- Carries a drone's extra equipment from the frame, past a thin plastic belly that must carry no load.
- Datum: underside of the frame plate, z = 0. The plate is 1.5 mm thick, with 3.4 mm holes for M3 screws from above on a 95 x 50 mm rectangle.
- The belly's outer face lies at z = -35. It has a 7 mm hole on each post's axis.
- The equipment is drawn up against the posts' lower ends by M3 screws that reach up to 7 mm in. It must not pinch the belly.
- Load: 0.5 kg in a 3 g landing, 15 N. Assume one post takes it all, in any direction.
- Outdoors, in rain; the lower end is exposed.
- 240 a year.

The equipment has to seat on metal, so I make the post 35.5 mm long: it stands 0.5 mm proud of the belly. A diameter of 6 mm leaves 0.5 mm all round in the 7 mm hole and 1.5 mm of wall outside an M3 thread.

With 15 N sideways at the tip, the root sees 15 × 35.5 = 530 N mm. On the threaded section, 6 mm outside and 3 mm inside, that is 27 MPa, which 6061-T6 carries easily.

It is turned from bar and tapped at both ends, 8 mm of thread in an 11 mm drilling. The two drillings leave 13.5 mm solid between them. Both ends are alike, so it cannot be fitted upside down. The rims have 0.3 mm chamfers, and anodising protects the exposed end.

The part in build123d (millimetres):

```python
"""Payload post. Reaches from the lower plate through the belly, so that a load hangs on the frame and not on the shell.
Drawn upside down: z = 0 is the end against the plate's underside, and z counts toward the belly."""

from build123d import *

M2, M3 = 2, 3
TAP_DRILL = {M2: 1.6, M3: 2.5}
LEAD_IN = 0.3
SHEET = 1.5
CLAMP_H = 21.5
LOWER_Z = -CLAMP_H - SHEET
STANDOFF_D = 6
POST_THREAD = 8
POST_DRILL = 11
PAYLOAD_PROUD = 0.5
BELLY_Z = -58
UP = (Align.CENTER, Align.CENTER, Align.MIN)
length = LOWER_Z - BELLY_Z + PAYLOAD_PROUD

with BuildPart() as post:
    Cylinder(STANDOFF_D / 2, length, align=UP)
    chamfer(post.edges().filter_by(GeomType.CIRCLE), LEAD_IN)
    with Locations(Pos(0, 0, length), Rot(180, 0, 0)):
        CounterBoreHole(TAP_DRILL[M3] / 2, M3 / 2, POST_THREAD, POST_DRILL)

result = post.part
```
